Two upright plates, 250 mm apart, hang a lifting magnet on an excavator's 65 mm arm pin and link pin; 400 plates are needed a year. Take the magnet's axis as x = 0 and the top of the steel base that carries the plate as height 0: the arm pin is at (−152, 167) mm, the link pin at (232, 215) mm, and the base runs from x = −240 to 240. Each plate carries 18.5 kN, at worst all on one pin, besides side knocks that pass into 146 mm high gussets on its outer face at x = −82 and 128; 100 mm collars may be set round the pins on that face, crane chains pass close over the top edge between the pins, and play on the pins is to stay under 0.5 mm.

The plate is 20 mm S355, which welds well to the base. It is laser-cut with small pin holes, and both are then bored to 65.3 mm in one set-up, so their 387 mm spacing doesn't depend on the cutting. The 0.3 mm of play lets the pins pass two plates after welding.

The outline is rounded at 74 mm about the arm pin and 96 mm near the link pin. The narrowest steel beside a bore is 36.4 mm, at the link pin: 18,500/(2 × 36.4 × 20) = 13 MPa. Both ends also back the full 100 mm collars.

Between the pins the top edge dips in a 450 mm radius, away from the chains. The foot is 377 mm long for its weld. An arched window, 96 mm wide, lies between the gussets.

CAD program (FreeCAD, mm):

```python
"""Cheek."""

import FreeCAD as App
import Part
from FreeCAD import Vector

CHEEK_T = 20
CHEEK_CORNERS = [(-210, 0, 0), (167, 0, 0), (573, 475, 96), (28, 219, 450), (-235, 250, 74)]  # x, height, radius
BORE_D, BORES = 65.3, [(-152, 167), (232, 215)]  # for the 65 mm arm pin and link pin of a 12 to 15 t excavator, with play for the welding jig
WINDOW_X, WINDOW_W, WINDOW_SILL, WINDOW_TOP = -12, 96, 22, 110

points = [Vector(x, y, 0) for x, y, radius in CHEEK_CORNERS]
cheek = Part.Face(Part.makePolygon(points + points[:1])).extrude(Vector(0, 0, CHEEK_T))
for x, y, radius in CHEEK_CORNERS[2:]:
    middle = Vector(x, y, CHEEK_T / 2)
    corner_edge = min(cheek.Edges, key=lambda edge: edge.CenterOfMass.distanceToPoint(middle))
    cheek = cheek.makeFillet(radius, [corner_edge])

bores = [Part.makeCylinder(BORE_D / 2, CHEEK_T, Vector(x, y, 0)) for x, y in BORES]

spring_line = WINDOW_TOP - WINDOW_W / 2
left, right = WINDOW_X - WINDOW_W / 2, WINDOW_X + WINDOW_W / 2
sides = Part.makePolygon([
    Vector(left, spring_line, 0),
    Vector(left, WINDOW_SILL, 0),
    Vector(right, WINDOW_SILL, 0),
    Vector(right, spring_line, 0),
])
arch = Part.Arc(Vector(right, spring_line, 0), Vector(WINDOW_X, WINDOW_TOP, 0), Vector(left, spring_line, 0))
window = Part.Face(Part.Wire(sides.Edges + [arch.toShape()])).extrude(Vector(0, 0, CHEEK_T))

result = cheek.cut(bores).cut(window)
Part.show(result)
```
